People push and steady a greenhouse cart by a rail along each of its long sides, and may lean on the middle of one with 300 N. The rail runs level between two posts whose faces are 870 mm apart, with its axis 556 mm above the floor; turned end fittings, which will be made to suit it, take 2 mm at each post. A motor sweeps over it with its underside at 591 mm, and 20 mm must stay free between them. Hands are often wet, and the yearly need is four.

The sweeping motor limits the size: 591 less 20 less 556 leaves a radius of 15 mm. I choose round tube of 28 mm, which fills the hand and leaves 21 mm under the motor.

That keeps the motor off the rail, but not off a hand that holds it: a hand needs 100 mm, so 79 mm are missing, and no tube can give them. I therefore ask the cart's programmer to let the motor sweep only while the lift, which has 100 mm of travel, holds it at least 80 mm up; 101 mm are then free. To set the pots down, the lift brings the motor back to 21 mm above the rail, where it can trap a hand. Over the last 20 mm the lift's driver therefore watches the torque, and lifts again if a hand takes 140 N off the screw; this must be tried with a force gauge on the rail before the cart works among people. Neither the limit on the sweep nor the watch on the torque changes the rail's tube, but the cart must not work among people without both.

With a 2 mm wall the section modulus is 992 mm³. The bending moment is 300 × 0.866 / 4 = 65 N m, which gives 65 MPa, well inside what 6063-T6 stands. The rail gives about 4 mm at the middle, which a hand will feel but which does no harm. A solid bar would be stiffer for nearly four times the metal.

The tube is sawn square to 866 mm, which leaves the 2 mm at each end for the fittings. It has no holes or bends: the 24 mm bore takes a glued plug at each end, and the plug carries the thread for the post's screw. Bare aluminium stands the damp.

The model, in CadQuery:

```python
"""Side handrail, drawn upright: its axis lies on Z and its middle at the origin."""

import cadquery as cq

BODY_L = 950
PROFILE = 40
SIDE_L = BODY_L - 2 * PROFILE
HANDRAIL_D, HANDRAIL_WALL, PLUG_LIP = 28, 2, 2


def handrail(span):
    return (
        cq.Workplane("XY")
        .circle(HANDRAIL_D / 2)
        .circle(HANDRAIL_D / 2 - HANDRAIL_WALL)
        .extrude(span / 2 - PLUG_LIP, both=True)
    )


def make_side_handrail():
    return handrail(SIDE_L)


result = make_side_handrail()
```
